- It carries the drive from a fast gear to the last gear of a robot car's wheel, 3 to 1 and then 2 to 1.
- It runs on a fixed 2 mm steel pin, between a 4 mm sleeve's end (the datum, heights outward) and a fixed wall at 9.2 mm.
- Both mates turn about one axis, 12 mm from the pin: a 12-tooth nylon pinion at heights 6.35 to 9.4 mm, which drives it, and a 32-tooth nylon wheel at 4.0 to 6.2 mm, which it drives. Module 0.5, pressure angle 20°; the mating pinion's teeth are shifted out by 0.3 module, the mating wheel's in by as much.
- A motor lies across the pin: a can of 10 mm radius, its axis 13.3 mm from the pin's and 2.1 mm below the datum. Its outer side is cut flat at 5.4 mm.
- Torque up to 61 mN m if the motor stalls, before losses; about 260 rpm.
- Light grease. 6,000 a year.

With 12 mm between the axes, the two ratios give a 36-tooth wheel and a 16-tooth pinion. I mould them as one piece in acetal, which runs well on the pin and against nylon mates.

The motor decides the order. The wheel's tips reach 9.35 mm and would run into the can, so the wheel goes outermost, where it passes 1.5 mm above the can's flat. The pinion sits below it, beside the can, and clears it by about 0.8 mm.

At the pinion's pitch radius of 4 mm, 61 mN m is 15 N on the teeth before losses, the heaviest load here. The pinion is therefore 2.9 mm long and covers its mate's full face, and its teeth are shifted out by 0.3 module for thicker roots. The wheel carries less than half that force and is 1.8 mm thick.

A 4 mm hub runs the full 8.9 mm. It steadies the gear on the pin and leaves 0.15 mm of play at each end. The bore is 2.15 mm.

The part in CadQuery (millimetres):

```python
"""Lay gear. Z runs outward from the hub's inner end, which stands 0.15 mm above the sleeve's end."""

import math
import cadquery as cq

LEAD_IN = 0.3
MODULE, PRESSURE_ANGLE, SHIFT, BACKLASH = 0.5, 20.0, 0.3, 0.1
LAY_TEETH = 36
LAY_PINION = 16
LAY_FACE = 1.8
GEAR_PLAY = 0.15
END_PLAY = 0.15
PIN_HUB_D = 4.0
AXLE_WHEEL_W = 12.6
LAY_WHEEL_W = 15.5
PIN_D = 2.0
PIN_COLLAR = (3.5, 1.6)
SLEEVE_LENGTH = 7.0
CROWN_W = PIN_COLLAR[1] + SLEEVE_LENGTH + END_PLAY
WALL = 1.2
COVER_DEPTH = 19.0


def polar(radius, angle):
    return (radius * math.cos(angle), radius * math.sin(angle))


def gear_outline(z, teeth, pinion):
    """Involute teeth with one tooth on +X. Pinions are shifted out and have short tips; wheels are shifted in."""
    shift, alpha = (SHIFT if pinion else -SHIFT), math.radians(PRESSURE_ANGLE)
    pitch = MODULE * teeth / 2
    base, root = pitch * math.cos(alpha), pitch + MODULE * (shift - 1.25)
    tip = pitch + MODULE * (shift + (0.85 if pinion else 1))
    thickness = MODULE * (math.pi / 2 + 2 * shift * math.tan(alpha)) - BACKLASH / 2
    involute = lambda angle: math.tan(angle) - angle
    half = lambda r: thickness / (2 * pitch) + involute(alpha) - involute(math.acos(min(base / r, 1)))
    foot = base if base > root + 0.1 else root
    middle = (3 * foot + 2 * tip) / 5
    step = 2 * math.pi / teeth
    outline = cq.Workplane("XY", origin=(0, 0, z)).moveTo(*polar(root, -half(foot)))
    for a in (k * step for k in range(teeth)):
        if foot > root:
            outline = outline.lineTo(*polar(foot, a - half(foot)))
        outline = (
            outline.threePointArc(polar(middle, a - half(middle)), polar(tip, a - half(tip)))
            .threePointArc(polar(tip, a), polar(tip, a + half(tip)))
            .threePointArc(polar(middle, a + half(middle)), polar(foot, a + half(foot)))
        )
        if foot > root:
            outline = outline.lineTo(*polar(root, a + half(foot)))
        outline = outline.threePointArc(polar(root, a + step / 2), polar(root, a + step - half(foot)))
    return outline.close()


pinion, wheel = AXLE_WHEEL_W - CROWN_W, LAY_WHEEL_W - CROWN_W
length = COVER_DEPTH - WALL - END_PLAY - CROWN_W
gear = (
    cq.Workplane("XY")
    .circle(PIN_HUB_D / 2)
    .extrude(length)
    .union(gear_outline(pinion, LAY_PINION, True).extrude(wheel - pinion))
    .union(gear_outline(wheel, LAY_TEETH, False).extrude(LAY_FACE))
)

# A bore along Z with a lead-in at its lower end.
gear = gear.faces("<Z").workplane().hole(PIN_D + GEAR_PLAY)
gear = gear.faces("<Z").edges(cq.selectors.RadiusNthSelector(0)).chamfer(LEAD_IN)

result = gear
```
